Between the suction fan of a robot vacuum's dock and the deck above it, air must not leak back from the exhaust to the intake. Design the seal; one per dock, 50,000 docks a year.

The fan hangs in rubber and wears a rubber ring with a flat ledge on top, from 84 to 104 mm diameter. A rim round the outside of the ledge stands 2 mm above it. The deck is flat, 2.8 mm above the ledge, with a 48 mm air hole on the same axis.

With the flow blocked, suction reaches 18 kPa and lifts the fan by up to 0.8 mm, until the rim meets the deck. The seal has to stay tight over that whole range, and it must not pass the fan's vibration (30,000 rpm) into the housing. It goes on to the ledge before the fan is fitted, and must stay in place.

The gap changes from 2.8 to 2.0 mm, and the seal must not stiffen the fan's soft mounting. That points to soft foam. A sheet 4 mm thick is squeezed by 30 % at rest and by 50 % when suction lifts the fan, so it always presses and never goes solid. With 18 kPa over an 85 mm circle the lift is about 102 N. The rim takes that, so the foam needn't.

A flat ring is cut from sheet with a steel-rule die, which costs little and suits foam.

It measures 100 mm outside and 85 mm inside. That leaves 2 mm to the rim for the foam to spread into, and 0.5 mm to the ledge's inner edge, so that none of it hangs into the air stream. The 7.5 mm width gives the adhesive enough to hold.

The model, in build123d:

```python
"""Motor gasket."""

import math
from build123d import *

ADD = Mode.ADD
CUT = Mode.SUBTRACT
DRAFT = 0.6
THROAT = (56, 14, 3)
FOAM = 4
INLET_SEAL = 5.6
INLET_SEAL_T = 3
DUCT_SIZE = (48, 16)
INLET_D = 30
CHAMBER = (-86, 126, -74, 56)
DOCK_FAN_D = 104
DOCK_EYE = 48


def rect(x0, x1, y0, y1, r=0):
    with BuildSketch() as sketch:
        with Locations(((x0 + x1) / 2, (y0 + y1) / 2)):
            RectangleRounded(abs(x1 - x0), abs(y1 - y0), r) if r else Rectangle(abs(x1 - x0), abs(y1 - y0))
    return sketch.sketch


def oblong(size, at=(0, 0), grow=0):
    """A rectangle (wide, high, corner radius) about a point."""
    half_x, half_y, r = size[0] / 2 + grow, size[1] / 2 + grow, max(size[2] + grow, 0.3) if len(size) > 2 else 0
    return rect(at[0] - half_x, at[0] + half_x, at[1] - half_y, at[1] + half_y, r)


def discs(d, *points, bore=0):
    with BuildSketch() as sketch:
        with Locations(*(points or [(0, 0)])):
            Circle(d / 2)
            if bore:
                Circle(bore / 2, mode=CUT)
    return sketch.sketch


def prism(sketch, start, end, draft=DRAFT, along="Z"):
    """The sketch, true at start, drawn to end and narrowing by the draft. Along X it is drawn in (y, z), along Y in (x, z)."""
    plane, sign = {"Z": (Plane.XY, 1), "X": (Plane.YZ, 1), "Y": (Plane.XZ, -1)}[along]
    plane = plane.offset(sign * start)
    way = plane.z_dir * math.copysign(1, sign * (end - start))
    solids = []
    for face in sketch.faces():
        solid = extrude(plane * face, abs(end - start), dir=way, mode=Mode.PRIVATE).solid()
        if draft:
            solid = solid.draft([f for f in solid.faces() if abs(f.normal_at().dot(way)) < 0.5], Plane(plane.origin, z_dir=way), draft)
        solids.append(solid)
    return solids[0] if len(solids) == 1 else Part(solids)


def pad(sketch, start, end, draft=DRAFT, along="Z", mode=ADD):
    add(prism(sketch, start, end, draft, along), mode=mode)


def block(sketch, start, end, along="Z"):
    pad(sketch, start, end, 0, along)


def pierce(sketch, start, end, along="Z"):
    pad(sketch, start, end, 0, along, CUT)


FLATS = {
    "inlet gasket": ((THROAT[0] + 2 * INLET_SEAL, THROAT[1] + 2 * INLET_SEAL, THROAT[2] + INLET_SEAL), (THROAT[0] + 2.4, THROAT[1] + 2.4, THROAT[2] + 1.2), INLET_SEAL_T),
    "duct gasket": ((DUCT_SIZE[0] + 6, DUCT_SIZE[1] + 6, 4), (DUCT_SIZE[0] - 6, DUCT_SIZE[1] - 6, 2), FOAM),
    "fan gasket": ((44,), (32,), 4.5),
    "elbow gasket": ((INLET_D + 11,), (INLET_D + 1,), FOAM),
    "fan mount": ((48,), (32,), 3),
    "chamber gasket": ((DOCK_EYE + 22,), (DOCK_EYE + 4,), 3),
    "motor gasket": ((DOCK_FAN_D - 4,), (DOCK_FAN_D - 19,), FOAM),
    "fan filter": ((76,), None, 6),
    "lid gasket": ((CHAMBER[1] - CHAMBER[0] + 6, CHAMBER[3] - CHAMBER[2] + 6, 19), (CHAMBER[1] - CHAMBER[0] - 10, CHAMBER[3] - CHAMBER[2] - 10, 11), FOAM),
}
name = "motor gasket"

outer, hole, thickness = FLATS[name]
with BuildPart() as piece:
    block(discs(*outer) if len(outer) == 1 else oblong(outer), 0, thickness)
    if hole:
        pierce(discs(*hole) if len(hole) == 1 else oblong(hole), 0, thickness)

result = piece.part
```
